This piece closes the rear of a carrier's hull and holds its power electronics; 100 a year. Datum: machine's middle, floor level, y to the rear.

The hull is 334 mm wide inside. Its floor, top face z 142, with 5 mm corner radii, ends at y 205. Its sides run on above z 298 to y 455, under a top plate at z 370. A drum of 244 mm, the fixed casings of the two drive motors, lies across below at y 450, z 168.

To be carried:
- controller, four M5 threads in its base, 150 x 66, centre z 192; needs cooling
- charger, M4 at 204 x 84, centre y 350
- resistor, M5 threads in its base at x 142, y 240 and 400
- two motor sockets, 36 mm barrels pointing down at x ±38, y 240, M4 at 40 x 40
- mains inlet, 36 mm barrel facing rearward at z 338, M4 at 52 x 52
- antenna, 12 mm thread, facing rearward at x -144, z 328

Rain and hosing outside.

The space is a step: up behind the hull's floor, back over the drum, and up again to the top plate. I fold it from one 4 mm S235 sheet with two bends, so the only seams are at its edges.

The width is 333.5 mm, which leaves 0.25 mm a side for welding. The two bottom corners are rounded by 5 mm to sit in the hull's bends. The level part has its underside at z 298, 8 mm above the drum.

The controller stands against the front wall, which has open air behind it and takes its heat. Controller and resistor have threads of their own, so they get 5.5 mm clearance holes and are screwed from outside. Charger, sockets and inlet get M4 threads in the sheet, a full diameter deep. The sockets pass through 36.5 mm holes, the inlet through 37 and the antenna through 12.5.

CAD program (build123d, mm):

```python
"""Hull tail."""

from build123d import *

GLAND_U = 38
HULL_X, HULL_T, HULL_Z = 172, 5, (137, 370)
STEP_Y = 205
TAIL_Y = 455
TAIL_Z = 298
SHEET_T = 4
FLOOR_Z, INSIDE_X = HULL_Z[0] + HULL_T, HULL_X - HULL_T
FIT_GAP = 0.25  # between plates that are welded
LOOM_X = 144
CONTROLLER_Z = 192
CONTROLLER_SCREWS = (150, 66)
SOCKET_Y = 240
SOCKET_D = 36
SOCKET_SCREWS = (40, 40)
RESISTOR_AT = (142, 320)
RESISTOR_SCREWS = (-80, 80)
CHARGER_Y = 350
CHARGER_SCREWS = (204, 84)
INLET_Z = 338
INLET_D = 36
INLET_SCREWS = (52, 52)
ANTENNA_AT = (-LOOM_X, 328)
CLEAR = {3: 3.4, 4: 4.5, 5: 5.5, 6: 6.6, 8: 9, 10: 11, 12: 13.5}


def outline(points, plane=Plane.XY):
    """A closed outline; a third number rounds that corner."""
    with BuildSketch() as sketch:
        Polygon(*[p[:2] for p in points], align=None)
        for p in points:
            if len(p) > 2:
                fillet(sketch.vertices().sort_by_distance((*p[:2], 0))[0], p[2])
    face = sketch.sketch.face()
    return plane * (face if face.normal_at().Z > 0 else -face)


def folded(path, t, r, plane):
    """The section of a sheet that is folded square along its middle line."""
    sides = []
    for side in (1, -1):
        line = []
        for k, p in enumerate(path):
            ways = [(Vector(b) - Vector(a)).normalized() for a, b in zip(path, path[1:])][max(k - 1, 0):k + 1]
            corner = Vector(p) + sum((Vector(-w.Y, w.X) for w in ways), Vector()) * (side * t / 2)
            radius = [r if ways[0].cross(ways[1]).Z * side > 0 else r + t] if len(ways) == 2 else []
            line.append((corner.X, corner.Y, *radius))
        sides += line[::side]
    return outline(sides, plane)


def grid(size, y=0):
    return [(a * size[0] / 2, y + b * size[1] / 2) for a in (-1, 1) for b in (-1, 1)]


SOCKETS = [(s * GLAND_U, SOCKET_Y) for s in (-1, 1)]
SOCKET_SPOTS = [(at + x, y) for at, _ in SOCKETS for x, y in grid(SOCKET_SCREWS, SOCKET_Y)]
RESISTOR_SPOTS = [(RESISTOR_AT[0], RESISTOR_AT[1] + y) for y in RESISTOR_SCREWS]

t, x = SHEET_T, INSIDE_X - FIT_GAP
with BuildPart() as part:
    path = [(STEP_Y - t / 2, FLOOR_Z), (STEP_Y - t / 2, TAIL_Z + t / 2), (TAIL_Y - t / 2, TAIL_Z + t / 2), (TAIL_Y - t / 2, HULL_Z[1])]
    extrude(folded(path, t, t, Plane.YZ), amount=x, both=True)
    fillet(part.edges().filter_by(Axis.Y).group_by(Axis.Z)[0], HULL_T)
    with Locations(Plane.XZ.offset(t - STEP_Y)):
        with Locations(*grid(CONTROLLER_SCREWS, CONTROLLER_Z)):
            Hole(CLEAR[5] / 2, t)
    with Locations(Plane.XZ.offset(t - TAIL_Y)):
        with Locations((0, INLET_Z)):
            Hole((INLET_D + 1) / 2, t)
        with Locations(*grid(INLET_SCREWS, INLET_Z)):
            Hole(2, t)  # M4
        with Locations(ANTENNA_AT):
            Hole(6.25, t)
    with Locations(Plane.XY.offset(TAIL_Z + t)):
        with Locations(*grid(CHARGER_SCREWS, CHARGER_Y), *SOCKET_SPOTS):
            Hole(2, t)  # M4
        with Locations(*SOCKETS):
            Hole((SOCKET_D + 0.5) / 2, t)
        with Locations(*RESISTOR_SPOTS):
            Hole(CLEAR[5] / 2, t)

result = part.part
```
